Air has to get in under the side cover of an unmanned helicopter without leaving a large open hole. One intake goes in each side, and the same piece should serve both: 500 a year.

- The cover is 2 mm plastic with an elliptical opening, 176 long and 116 high.
- Along the opening's length the cover's surface slopes by 0.06 mm per mm; the rim should follow it.
- The piece goes in from outside and is glued to the opening's edge.
- A frame plate stands 44 mm behind the cover. It has a window there, from 96 mm behind to 47 mm ahead of the opening's centre, and from 145 mm below to 25 mm above it.
- Strong sun, rain and crop chemicals. The load is air only.

The opening is large and the air path behind it small, so the piece is a funnel: an elliptical collar at the cover, closing to a throat of about 46 × 28 mm. The throat lies 32 mm behind the centre, some 12 mm short of the frame plate, and looks into its window.

The collar's rim is cut on a slope of 0.06, to lie along the cover. Its outside shrinks inward, from about 0.2 to 0.4 mm of play a side. That gives draft for the mould, a lead-in for fitting and room for glue.

ASA stands sunlight without paint. Injection moulding suits a shape that opens in one direction with no slides, and one tool makes both sides' pieces. It is filled from an edge gate on the rim. The collar is 2.8 thick for the glue joint; the funnel is thinner, down to about 1 mm where it is flattest.

The part in CadQuery (millimetres):

```python
"""Side port. A funnel that draws air in under the rear cover; its rim follows the cover's side."""

import cadquery as cq

PORT_SIZE = (176, 116)
PORT_LEAN = 0.06


def port_body(wall=0):
    rims = [
        cq.Wire.makeEllipse(
            *(size / 2 * f - less - wall * k for size in PORT_SIZE),
            cq.Vector(0, 0, z),
            cq.Vector(0, 0, 1),
            cq.Vector(1, 0, 0),
        )
        for f, z, less, k in ((1, 8, 0.13, 2), (1, -9, 0.43, 2), (0.3, -32, 0, 2.4))
    ]
    return cq.Workplane(obj=cq.Solid.makeLoft(rims, True))


above_rim = (
    cq.Workplane(cq.Plane(origin=(0, 0, 1), xDir=(1, 0, PORT_LEAN), normal=(-PORT_LEAN, 0, 1)))
    .rect(2 * PORT_SIZE[0], 2 * PORT_SIZE[1])
    .extrude(50)
)

port = port_body().cut(port_body(1.4)).cut(above_rim)

result = port
```
